The tower on our machine's carriage needs a rear cover that staff can take off to reach a circuit board and a motor. Heights are from the top of the beam's cover, widths from the tower's centreline.

- The two side covers end in flat rear lips, from 75 to 95 mm on each side; beyond that they curve away forwards.
- The lips hold M4 nuts at ±83 mm, at heights 90, 450 and 810.
- A lid closes the top, its underside at 858.5 mm.
- The tower travels along the beam, so nothing may touch the beam's cover.

The part carries no load. It rides on a moving axis, so keep it light. One per machine.

The side covers already bring the curves and the nuts, so the rear can be a flat plate. It is laser-cut from 1.5 mm 5052-H32, deburred and powder-coated. At 194 × 852.5 mm it weighs about 0.7 kg, where steel would weigh 2 kg on a moving axis.

The width laps each lip fully and runs 2 mm past it, so no slit shows where the curve begins. The lower edge stays 6 mm above the beam's cover, and the upper edge meets the lid.

Six M4 screws hold it, three on each side and 360 mm apart, and the lips stiffen its long edges. The holes are 5.5 mm: the two side covers are bent parts, and their nuts will not sit exactly 166 mm apart. The plate needs no bends, so it comes off straight to the rear.

CAD program (FreeCAD, mm):

```python
"""Tower back. x runs from the tower's centreline, y back from the plate's outer face, z up from the floor: the top of the beam's cover is at z = 1940."""

import FreeCAD as App
import Part
from FreeCAD import Vector

BACK = Vector(0, 1, 0)
SHEET = 1.5
TOWER_W = 250
TOWER_Z = (1695, 2800)
TOWER_R = 30
TOWER_HEM = 1946
LID_Z = TOWER_Z[1] - SHEET
TOWER_BACK_SCREWS = [(x, 0, z) for x in (-83, 83) for z in (2030, 2390, 2750)]


def make_tower_back():
    width = TOWER_W - 2 * TOWER_R + 4
    back = Part.makeBox(width, SHEET, LID_Z - TOWER_HEM, Vector(-width / 2, -SHEET, TOWER_HEM))
    holes = [Part.makeCylinder(5.5 / 2, SHEET + 2, Vector(x, y - SHEET - 1, z), BACK) for x, y, z in TOWER_BACK_SCREWS]
    return back.cut(holes)


result = make_tower_back()
Part.show(result)
```
